- Lower of two insulating layers between a 300 °C plate and a sheet pan. One for each 780 length of table; 100 a year.
- Datum: the middle of that length and the table's centreline. Edge boards stand at y -562 and 567. The layers have 58 of height together.
- Jacks at (±128, ±400): collars of 34 in this layer, caps of 36 in the one above.
- Middle length only: a dowel of 42 at (0, 0).
- Hanging from the plate, and moving up to 12 along x as it grows: sensors of 10 at (±30, 80), rods of 14 at (-128, -200) and (128, 200), which stand there at half heat, an M10 post at (35, 298).
- Standing up from the pan: M6 screw heads of 12 at (±128, ±450); screw points at (±55, 373), (-8, 290) and (55, 460).
- Twelve heater leads run on the pan from the rear edge to a 38 grommet at (0, 458), and must stay out of the heat.

Ceramic fibre board stands 300 °C and is stiff enough to lie flat, so it can be routed to shape without a tool of its own. I make this layer 25 thick; a second one of 25 fits above it with 8 left under the plate.

The board is 780 x 1124. Fixed things get round holes: 38 at the jacks, the same as their caps need in the layer above, and 44 for the dowel. What moves with the plate gets slots of 46 x 20. A 14 rod can shift 16 from the middle of its slot, against the 6 needed; a 10 sensor can shift 18, against 11.

Screw heads and points sit in 16 holes, so the board lies flat on the pan, and the layer above covers them. The leads get a way 70 wide and 130 long from the rear edge, past the grommet and roofed by the upper layer. Its corners have a radius of 8, which a 12 cutter can follow.

All five boards are alike. Four have a dowel hole they don't need, which is cheaper than a second pattern.

The model, in build123d:

```python
"""Lower insulation."""

from build123d import *

WIDTH = 1200
FRONT = -WIDTH / 2
BEARER_X = 128
ZONE_PITCH = 780
JACK_Y = 400
JACK_CAP_D = 36
HOLD_Y = 200
GROWTH_SLOT = (46, 20)
DOWEL_BODY = 42
SENSORS = [(-30, 80), (30, 80)]
PAN_SCREW_Y = 450
BOARD_T = 25
BOARD_SETBACK = 13
BOARD_PLAY, HEAD_RELIEF, NOTCH_R = 2, 16, 8
BOARD_FRONT = FRONT + BOARD_SETBACK + BOARD_T
LEAD_WAY_W, LEAD_WAY_L = 70, 130  # under the upper board, from the rear edge to the grommet
ROOF_SCREWS = [(-8, 290), (55, 460)]
BLOCK_Y = 373
BLOCK_SCREW_PITCH = 110
EARTH_POST_AT = (35, 298)
CUT = Mode.SUBTRACT
SIDES = (-1, 1)


def slab(w, h, z0, z1, at=((0, 0),), r=0, mode=Mode.ADD):
    """Rectangular pads or pockets between two levels."""
    with BuildSketch(Plane.XY.offset(z0)) as outline:
        with Locations(*at):
            RectangleRounded(w, h, r) if r else Rectangle(w, h)
    extrude(outline.sketch, z1 - z0, mode=mode)


def disc(d, z0, z1, at=((0, 0),), plane=Plane.XY, mode=Mode.ADD):
    """Round bosses between two levels of a plane."""
    with BuildSketch(plane.offset(z0)) as outline:
        with Locations(*at):
            Circle(d / 2)
    extrude(outline.sketch, z1 - z0, mode=mode)


def holes(d, z0, z1, at=((0, 0),), plane=Plane.XY):
    disc(d, z0, z1, at, plane, CUT)


def slots(length, width, z0, z1, at, plane=Plane.XY, turn=0):
    with BuildSketch(plane.offset(z0)) as outline:
        with Locations(*at):
            SlotOverall(length, width, rotation=turn)
    extrude(outline.sketch, z1 - z0, mode=CUT)


def grid(dx, dy, nx, ny, x=0, y=0):
    return [(x + (i - (nx - 1) / 2) * dx, y + (j - (ny - 1) / 2) * dy) for i in range(nx) for j in range(ny)]


JACKS, EARTH_POSTS = grid(2 * BEARER_X, 2 * JACK_Y, 2, 2), [EARTH_POST_AT]
HOLD_SLOTS = [(s * BEARER_X, s * HOLD_Y) for s in SIDES]
BLOCK_SCREWS = grid(BLOCK_SCREW_PITCH, 0, 2, 1, y=BLOCK_Y)


def zone_board(stud_slot):
    """One zone's layer of insulation, pierced for jacks, dowel, sensors, hold-down studs and earth post."""
    slab(ZONE_PITCH, -2 * BOARD_FRONT, 0, BOARD_T)
    holes(JACK_CAP_D + BOARD_PLAY, 0, BOARD_T, JACKS)
    holes(DOWEL_BODY + BOARD_PLAY, 0, BOARD_T)
    slots(*GROWTH_SLOT, 0, BOARD_T, SENSORS)
    slots(*stud_slot, 0, BOARD_T, HOLD_SLOTS + EARTH_POSTS)


with BuildPart() as p:
    zone_board(GROWTH_SLOT)
    holes(HEAD_RELIEF, 0, BOARD_T, grid(2 * BEARER_X, 2 * PAN_SCREW_Y, 2, 2) + ROOF_SCREWS + BLOCK_SCREWS)
    slab(LEAD_WAY_W, 2 * LEAD_WAY_L, 0, BOARD_T, [(0, -BOARD_FRONT)], NOTCH_R, CUT)

result = p.part
```
